- Carries the three right-hand wheels of a small push-along rover and should look like a Mars rover's suspension. Nothing needs to rock.
- Datum: the centre of a 6.3 mm square cavity in the tub's flat side wall; x forward, z up.
- The wall also has two 3.3 mm square sockets at x 10.65 and −11.2, z −7.6. All three are 3.2 mm deep.
- Wheel axles: x 43.3, 0 and −45.5, all at z −30.9.
- Each wheel has a 6.5 mm journal. Its hub face runs 5.25 mm outboard of the tub wall. A barbed head, 7.7 mm across when open and 1.8 mm long, begins 9.5 mm inboard of the hub face.
- Worst load: 25 N upward on one wheel, 10.55 mm outboard of the wall.
- All three wheels must touch a flat table.
- Indoors; 100 a year.

Since nothing has to rock, rocker and bogie become one PLA print. It lies outer face down, so the layers run along the legs and the bores print upright and round.

The plate is 5 mm thick and the legs 6.8 mm wide. The rear wheel's 25 N acts 34.3 mm from the nearest pin: 858 N·mm on 35.6 mm³ is 24 MPa, about half of what PLA takes along its layers. The crotches of the branch are rounded at 4 and 6 mm.

Each boss is 12 mm across and 11 mm long. Its 7 mm bore is 9 mm long, which leaves the wheel 0.25 mm at each end, and a 9 mm recess lets the barbs open.

A 6 mm square peg is glued into the tub, because the wheel load also pulls the frame off the wall. Two 3 mm pins set the angle; a crush rib above and below each removes the play that would lift a wheel.

The part in FreeCAD (millimetres):

```python
"""Right frame. Rocker and bogie in one piece. Origin: the middle of the round top, on the outer face; +y is inboard."""

import math

import FreeCAD as App
import Part
from FreeCAD import Vector

EDGE = 0.5                  # chamfer on edges that lie on the print bed, and lead-in of pegs and bores
FINE_EDGE = 0.3             # the same on small features
GLUE_GAP = 0.15             # a side, round a glued peg
CRUSH_R, CRUSH_BITE = 0.4, 0.05             # round ribs take the play out of a socket; how far each is crushed
PIVOT_Z, PIVOT_D = 43.4, 16
FRAME_THICK, FRAME_EDGE = 5, 0.7
LEG_WIDTH = 6.8
AXLES_X = {"front": 43.3, "middle": 0, "rear": -45.5}
CROTCH_FRONT_R, CROTCH_UNDER_R = 4, 6
BOSS_D, BOSS_LENGTH = 12, 11
BORE_D = 7
RECESS_D, RECESS_DEPTH = 9, 2
PEG, PEG_LENGTH = 6, 3      # the glue peg behind the round top
PIN, PIN_DROP = 3, 7.6      # a square steady pin behind each long leg, so far under the peg; the two set the frame's angle
WHEEL_D = 25
AXLE_Z = WHEEL_D / 2
BORE_LENGTH = BOSS_LENGTH - RECESS_DEPTH
PINS_X = [AXLES_X[leg] * PIN_DROP / (PIVOT_Z - AXLE_Z) for leg in ("front", "rear")]     # on the legs' middle lines
INBOARD = Vector(0, 1, 0)


def crush_rib(base, length):
    """A round rib with a lead-in at its tip. It runs along +y from the middle of its base."""
    straight = length - EDGE
    rib = Part.makeCylinder(CRUSH_R, straight, base, INBOARD)
    tip = Part.makeCone(CRUSH_R, CRUSH_R - FINE_EDGE, EDGE, base + INBOARD * straight, INBOARD)
    return rib.fuse(tip)


def wheel_boss():
    """A boss along +y, with a plain bore and a recess in which the axle's barbs open."""
    r, bore, recess = BOSS_D / 2, BORE_D / 2, RECESS_D / 2
    points = [(bore + EDGE, 0), (r - FRAME_EDGE, 0), (r, FRAME_EDGE), (r, BOSS_LENGTH - EDGE), (r - EDGE, BOSS_LENGTH),
              (recess, BOSS_LENGTH), (recess, BORE_LENGTH), (bore, BORE_LENGTH), (bore, EDGE)]
    profile = Part.makePolygon([Vector(x, y, 0) for x, y in points + points[:1]])
    return Part.Face(profile).revolve(Vector(0, 0, 0), INBOARD, 360)


def square_peg(size, length, x, z):
    """A square peg on the frame's inboard face, with a lead-in."""
    peg = Part.makeBox(size, length, size, Vector(x - size / 2, FRAME_THICK, z - size / 2))
    return peg.makeChamfer(EDGE, [e for e in peg.Edges if e.CenterOfMass.y > FRAME_THICK + length - 0.01])


front, middle, rear = (Vector(x, 0, AXLE_Z - PIVOT_Z) for x in AXLES_X.values())
fork = rear * ((rear.x + middle.x) / 2 / rear.x)    # the bogie's two legs slope alike

# Directions of the legs, and the steps from their middle lines to their sides
half = LEG_WIDTH / 2
front_dir, middle_dir, rear_dir = ((end - start).normalize()
                                   for start, end in ((Vector(), front), (fork, middle), (Vector(), rear)))
front_side, middle_side, rear_side = (d.cross(INBOARD) * half for d in (front_dir, middle_dir, rear_dir))

# The outline: the round top and three legs that end at the axles
top_r = PIVOT_D / 2
reach = math.sqrt(top_r**2 - half**2)               # from the pivot to where a leg's sides leave the round top
crotch_front = fork + Vector(half / -rear_dir.z, 0, 0)
crotch_under = fork + Vector(0, 0, half / rear_dir.x)
front_leg = [front_dir * reach + front_side, front + front_side, front - front_side, front_dir * reach - front_side]
bogie = [rear_dir * reach + rear_side, crotch_front, middle + middle_side, middle - middle_side,
         crotch_under, rear + rear_side, rear - rear_side, rear_dir * reach - rear_side]
outline = Part.Wire(
    Part.makePolygon(front_leg).Edges
    + [Part.Arc(front_leg[-1], Vector(0, 0, -top_r), bogie[0]).toShape()]
    + Part.makePolygon(bogie).Edges
    + [Part.Arc(bogie[-1], Vector(0, 0, top_r), front_leg[0]).toShape()])
frame = Part.Face(outline).extrude(INBOARD * FRAME_THICK)

for crotch, radius in ((crotch_front, CROTCH_FRONT_R), (crotch_under, CROTCH_UNDER_R)):
    centre = crotch + INBOARD * (FRAME_THICK / 2)
    frame = frame.makeFillet(radius, [e for e in frame.Edges if e.CenterOfMass.distanceToPoint(centre) < 0.01])
frame = frame.makeChamfer(FRAME_EDGE, [e for e in frame.Edges if e.BoundBox.YLength < 0.01])

parts = []
for axle, direction in ((front, front_dir), (middle, middle_dir), (rear, rear_dir)):
    frame = frame.cut(Part.makeCylinder(RECESS_D / 2, FRAME_THICK, axle, INBOARD))
    # The boss's seam lies inside the leg
    placement = App.Placement(axle, App.Rotation(Vector(1, 0, 0), direction * -1))
    parts.append(wheel_boss().transformed(placement.toMatrix()))

# Glue peg and steady pins
parts.append(square_peg(PEG, PEG_LENGTH, 0, 0))
for x in PINS_X:
    parts.append(square_peg(PIN, PEG_LENGTH, x, -PIN_DROP))

# A crush rib above and below each pin leaves the frame no play to turn in
rib_offset = PIN / 2 + GLUE_GAP + CRUSH_BITE - CRUSH_R
for x in PINS_X:
    for dz in (-rib_offset, rib_offset):
        parts.append(crush_rib(Vector(x, FRAME_THICK, -PIN_DROP + dz), PEG_LENGTH - EDGE))

result = frame.multiFuse(parts).removeSplitter()
Part.show(result)
```
